A camera has to look straight down through an opening in an equipment deck, and this part holds it from above. Datum: the deck's top face and the middle of its 32 mm square opening. The camera is 29 mm square and 30 mm deep, with a lens 23 mm longer, and weighs 95 g. Its back belongs 27 mm above the deck. In the back are four M3 threads, 7 mm deep and 10 mm off centre both ways, and a central socket for a plug of 12 x 8 mm.

The deck has a hole for an M4 screw 39 mm to each side; beams lie beneath. Lengthwise, a metal ring stands 25 mm aft of the middle and a circuit board starts 15 mm ahead. Dry air, 5 g shocks. One a year.

The camera hangs by its back, so the part straddles it: a hat shape with two feet, two uprights and a roof, all 4 mm thick. For one piece a year I print it in PA12, which needs no bending tool.

The roof's underside is 27 mm above the deck, which sets the camera's height directly. The uprights stand 37 mm apart and leave 4 mm on each side of the body. Four 3.4 mm holes take M3x10 screws that reach 6 mm into the camera, and an 18 mm hole between them lets the plug through.

The feet reach out to 44 mm and have one 4.5 mm hole each, over the beams. Lengthwise the part measures 28 mm, which stops 1 mm short of the circuit board. The load is small: 0.095 x 9.81 x 5 = 4.7 N.

The model, in build123d:

```python
"""Camera bridge."""

from build123d import *

CLEAR = {3: 3.4, 4: 4.5, 5: 5.5, 6: 6.6}
BAR = 10
BEAM_X = 39
DECK_W = 2 * BEAM_X + BAR
CAMERA = 29
CAMERA_BOLT = 10
USB_HOLE = 18
BRIDGE_H, BRIDGE_T, BRIDGE_W = 27, 4, 28


def mirrored(x, y):
    return [(-x, y), (x, y)]


def corners(x, y):
    return [(a * x, b * y) for b in (-1, 1) for a in (-1, 1)]


def block(x, y, z, mode=Mode.ADD):
    """A box between the given limits."""
    with Locations(tuple(sum(span) / 2 for span in (x, y, z))):
        Box(*(abs(b - a) for a, b in (x, y, z)), mode=mode)


inner, w = CAMERA / 2 + 4, BRIDGE_W / 2
with BuildPart() as bridge:
    block((-DECK_W / 2, DECK_W / 2), (-w, w), (0, BRIDGE_T))
    block((-inner - BRIDGE_T, inner + BRIDGE_T), (-w, w), (0, BRIDGE_H + BRIDGE_T))
    fillet(bridge.edges().filter_by(Axis.Y).group_by(Axis.Z)[-1], 3)
    block((-inner, inner), (-w, w), (0, BRIDGE_H), Mode.SUBTRACT)
    Hole(USB_HOLE / 2)
    with Locations(*corners(CAMERA_BOLT, CAMERA_BOLT)):
        Hole(CLEAR[3] / 2)
    with Locations(*mirrored(BEAM_X, 0)):
        Hole(CLEAR[4] / 2)

result = bridge.part
```
